While a die bonder solders a 6 x 6 mm chip, nitrogen at about 5 l/min must surround the joint, and this fixed part brings it there from the end of a stainless pipe. Taking the bond axis as x = y = 0 and the top of the hot table as z = 0, the pipe is 10 mm outside and 4 mm inside, lies level along x at z = 13 and ends at x = 50; the table, at up to 275 °C, carries screw heads up to z = 2.15 beneath the part, the chip arrives sideways along y with its underside at z = 15.3, and an 11 mm round holder then follows it down to about z = 9, while the rest of the head stays above z = 21. Twelve are needed a year, for a cleanroom.

The shoe has to fit between a moving hot table and a chip that passes overhead. Its underside is at z = 3, 0.85 mm above the screw heads, and its top round the joint is at z = 12, 3.3 mm below the arriving chip.

A 16 mm hole straight through forms the gas chamber. The chip measures 8.5 mm across its corners and the holder 11 mm, so the holder has 2.5 mm all round. Gas leaves below, over the carrier, and above, through the ring round the holder, which is 106 mm² and about as large as the gap below.

The pipe's axis lies above the shoe's top, so a level feed would break out. I slope a 3.5 mm hole from z = 13 at the pipe to z = 6.5 at the bond axis. At the pipe end the body rises to z = 19, which gives the 10 mm pipe a full face to be welded to.

Stainless steel stands the heat and welds to the pipe. The profile is milled from the side in one piece, 36 mm wide.

The part in CadQuery (millimetres):

```python
"""Gas shoe. A chamber of nitrogen round the bond: the collet dips in from above, and the gas leaves over the substrate and up round the collet's holder."""

import cadquery as cq

BEAM_X = 556
BEAM_Z = 1320
WORK_X = 380
SEAT_Z = 1089
BOND_Y = -320
PLATE_T = 20
TRANSFER_Y = -130
NOZZLE_AT = (BOND_Y - TRANSFER_Y, SEAT_Z + 13 - BEAM_Z)
NOZZLE_X = (-106, 8)
SHOE_W, SHOE_BORE, SHOE_Z, SHOE_FEED, SHOE_REACH = 36, 16, (3, 12, 19), (3.5, 6.5), BEAM_X - PLATE_T + NOZZLE_X[0] - WORK_X  # z = 0 on the chuck

(under, top, heel), half, (feed, aim) = SHOE_Z, SHOE_W / 2, SHOE_FEED
inlet = cq.Vector(SHOE_REACH, 0, NOZZLE_AT[1] + BEAM_Z - SEAT_Z)
way = (cq.Vector(0, 0, aim) - inlet).normalized()

part = (
    cq.Workplane("XZ")
    .polyline([(-half, under), (SHOE_REACH, under), (SHOE_REACH, heel), (SHOE_REACH - 10, heel), (half, top), (-half, top)])
    .close()
    .extrude(SHOE_W / 2, both=True)
    .edges(cq.selectors.NearestToPointSelector((half, 0, top)))
    .fillet(10)
)

bore = cq.Workplane("XY", origin=(0, 0, under)).circle(SHOE_BORE / 2).extrude(top - under)
feed_hole = cq.Workplane(cq.Plane(inlet - way, (0, 1, 0), way)).circle(feed / 2).extrude(SHOE_REACH)

result = part.cut(bore).cut(feed_hole)
```
